Residents take cups and small parcels from this tray on a concierge robot; it carries 3 kg, and now and then a hand leans on it. It is fixed to a level plate 728 mm above the floor, with M4 threads 45 mm to each side and 28 mm to front and rear of the robot's axis. Around them a body cover's top lies at 750 mm, supported from below at 73 to each side and 92 to front and rear. Two arms rise through the tray's level, leaning back 12 degrees: their inner faces are 90 mm from the axis, and they reach from about 41 in front of it to 34 behind at the cover's top. The rim should be 700 to 950 mm above the floor, everything within 267 mm of the axis. We need 25 a year.

The arms stand where the tray wants to be widest, so I notch it round them: a wide bay in front, another behind, and a waist of 174 mm between. The notches follow the arms' lean and open sideways.

At 25 a year this shape is sintered in PA12 with 3 mm walls and painted white. It is 297 by 327 mm at the rim. The rim is at 822 mm, 66 above the floor inside, so a cup can't slide off. Sides flared by 12 degrees and rounded corners make it easy to wipe.

Four 16 mm bosses reach down to the plate, with the screw heads sunk flush. Four short feet end 0.6 mm above the cover, over its supports. They touch only when someone leans on the tray. The 3 kg is left to the screws: at the front edge it pulls the rear pair with 30 x 138/56 = 74 N, little for M4.

CAD program (CadQuery, mm):

```python
"""Tray. The robot faces -y. Heights count from the ground, but the result is lowered by 753, so that its z = 0 is the underside of the tray's bottom."""

import math
import cadquery as cq

CLEAR = {2: 2.4, 2.5: 2.9, 3: 3.4, 4: 4.5, 5: 5.5, 6: 6.6, 8: 9}  # ISO 273 medium


def sin(degrees):
    return math.sin(math.radians(degrees))


def cos(degrees):
    return math.cos(math.radians(degrees))


def four(x, y, about=(0, 0)):
    """The corners of a rectangle: front left, front right, rear left, rear right."""
    return [(about[0] + sx * x, about[1] + sy * y) for sy in (-1, 1) for sx in (1, -1)]


def both(points):
    """Points on the left side, then their mirror images."""
    return [(side * x, y) for side in (1, -1) for x, y in points]


THICK = 6
WALL = 3
TOP_Z = 722
TOP_FACE = TOP_Z + THICK
CONE_TOP = 750
CONE_FOOT = (73, -92)
LEAN, ARM_Y = 12, -12
TRAY_Z, TRAY_TOP, TRAY_W, TRAY_FRONT, TRAY_BACK, TRAY_FLARE, TRAY_R = 753, 822, 297, -181, 146, 12, 24
TRAY_NOTCH_X, TRAY_NOTCH_FRONT, TRAY_NOTCH_BACK, TRAY_LIP_R, TRAY_SCREWS = 87, 31, 49, 10, four(45, 28)


def rods(places, d, z0, z1):
    """A cylinder from z0 to z1 at each point."""
    return cq.Workplane("XY", origin=(0, 0, z0)).pushPoints(places).circle(d / 2).extrude(z1 - z0)


def tray_body(inset):
    """The flared pan, notched round both arms."""
    low, high = TRAY_Z + inset, TRAY_TOP + inset
    narrow_low, narrow_high = [
        2 * (inset + (TRAY_TOP - z) * sin(TRAY_FLARE) / cos(TRAY_FLARE)) for z in (low, high)
    ]
    pan = (
        cq.Workplane("XY", origin=(0, (TRAY_FRONT + TRAY_BACK) / 2, low))
        .rect(TRAY_W - narrow_low, TRAY_BACK - TRAY_FRONT - narrow_low)
        .workplane(offset=high - low)
        .rect(TRAY_W - narrow_high, TRAY_BACK - TRAY_FRONT - narrow_high)
        .loft(ruled=True)
        .edges("not >Z")
        .fillet(TRAY_R - inset)
    )
    notches = (
        cq.Workplane(cq.Plane(origin=(0, ARM_Y, CONE_TOP), xDir=(1, 0, 0), normal=(0, sin(LEAN), cos(LEAN))))
        .workplane(offset=-30)
        .pushPoints(both([(TRAY_NOTCH_X + 50, (TRAY_NOTCH_BACK - TRAY_NOTCH_FRONT) / 2)]))
        .rect(100 - 2 * 6, TRAY_NOTCH_FRONT + TRAY_NOTCH_BACK - 2 * 6)
        .offset2D(6 + inset)
        .extrude(140)
    )
    return (
        pan.cut(notches)
        .faces("%PLANE")
        .filter(lambda f: abs(f.normalAt().y) > 0.9 and abs(f.Center().x) > TRAY_NOTCH_X)
        .edges()
        .filter(lambda e: abs(e.Center().x) > TRAY_NOTCH_X + 10 and e.Center().z < high - 1)
        .fillet(TRAY_LIP_R - inset)
    )


part = (
    tray_body(0)
    .cut(tray_body(WALL))
    .union(rods(TRAY_SCREWS, 16, TOP_FACE, TRAY_Z + 1))
    .union(rods(four(*CONE_FOOT), 16, CONE_TOP + 0.6, TRAY_Z + 1))  # they take a hand's weight to the supports under the body cover
    .cut(rods(TRAY_SCREWS, CLEAR[4], TOP_FACE, TRAY_TOP))
    .cut(rods(TRAY_SCREWS, 8, TRAY_Z - 1, TRAY_TOP))
)

result = part.translate((0, 0, -TRAY_Z))
```
